Three hand-turned pinions on each welding carriage need a bearing that can be taken out, with the pinion, for repair. That makes 600 a year, all alike.

Measure from the face of the boss that it sits on, 25 mm across at two of the pinions and 23.8 mm at the third. The boss is tapped M16 × 1, 15 mm deep. The pinion's steel shaft is 10 mm, turned to 9.96 mm so that it runs free in a 10 mm bore. Its teeth, 14.6 mm over the tips, end 15 mm below the face, and a shim of 10 × 14 × 0.5 mm lies on them. The bush must hold the shim there. Above, the knob's underside runs 5.7 mm over the face. A wave washer, 18 mm outside, works between knob and bush in a gap of 0.7 mm and presses with about 120 N.

A firm hand puts 140 N on the teeth, whose middle is 22 mm below the face. There is dust, and nobody will oil it.

The bush is brass, which runs on a steel shaft with little care, and is nickel plated outside. The bore is plugged for the plating, so the shaft runs on bare brass and keeps its clearance. It is turned from hexagon bar, so the spanner's flats come with the stock. Thread and bore are cut in one chucking and stay in line.

The bore runs the full 19.5 mm. The teeth push 7.5 mm beyond its inner end, so that end carries about 140 × 27 / 19.5 = 194 N. On a 10 mm shaft that is a light load.

The nose ends 14.5 mm below the face, right on the shim, and its 14.4 mm diameter covers the shim. The M16 thread stops short of the nose and is relieved under the head, so the head seats flat on the boss.

The hexagon is 19 mm across flats and 5 mm high, which leaves the washer its 0.7 mm. Its chamfer starts at 18.8 mm, so the 18 mm washer lies on a full face.

The part in CadQuery (millimetres):

```python
"""Pinion bush."""

from math import sqrt
import cadquery as cq

LEAD_IN = 0.4

HAND_PINION_WIDTH = 14
BOSS_TOP = 22
BUSH_HEX, BUSH_HEX_H, BUSH_THREAD_L = 19, 5, 13
PINION_SHIM_T = 0.5
BUSH_NOSE = HAND_PINION_WIDTH / 2 + PINION_SHIM_T - BOSS_TOP
PINION_BUSH_PROFILE = [(5, BUSH_NOSE + LEAD_IN), (5 + LEAD_IN, BUSH_NOSE), (7.2, BUSH_NOSE),
                       (7.2, -BUSH_THREAD_L), (8, -BUSH_THREAD_L + 0.8), (8, -2), (7.2, -2), (7.2, 0),
                       (11, 0), (11, BUSH_HEX_H - 0.9), (BUSH_HEX / 2 - 0.1, BUSH_HEX_H), (5 + LEAD_IN, BUSH_HEX_H), (5, BUSH_HEX_H - LEAD_IN)]


def turned(profile):
    return cq.Workplane("XZ").polyline(profile).close().revolve(360, (0, 0, 0), (0, 1, 0))


def hexagon(flats, z0, z1):
    return cq.Workplane("XY").workplane(offset=z0).polygon(6, 2 * flats / sqrt(3)).extrude(z1 - z0)


result = turned(PINION_BUSH_PROFILE).intersect(hexagon(BUSH_HEX, -20, 10))
```
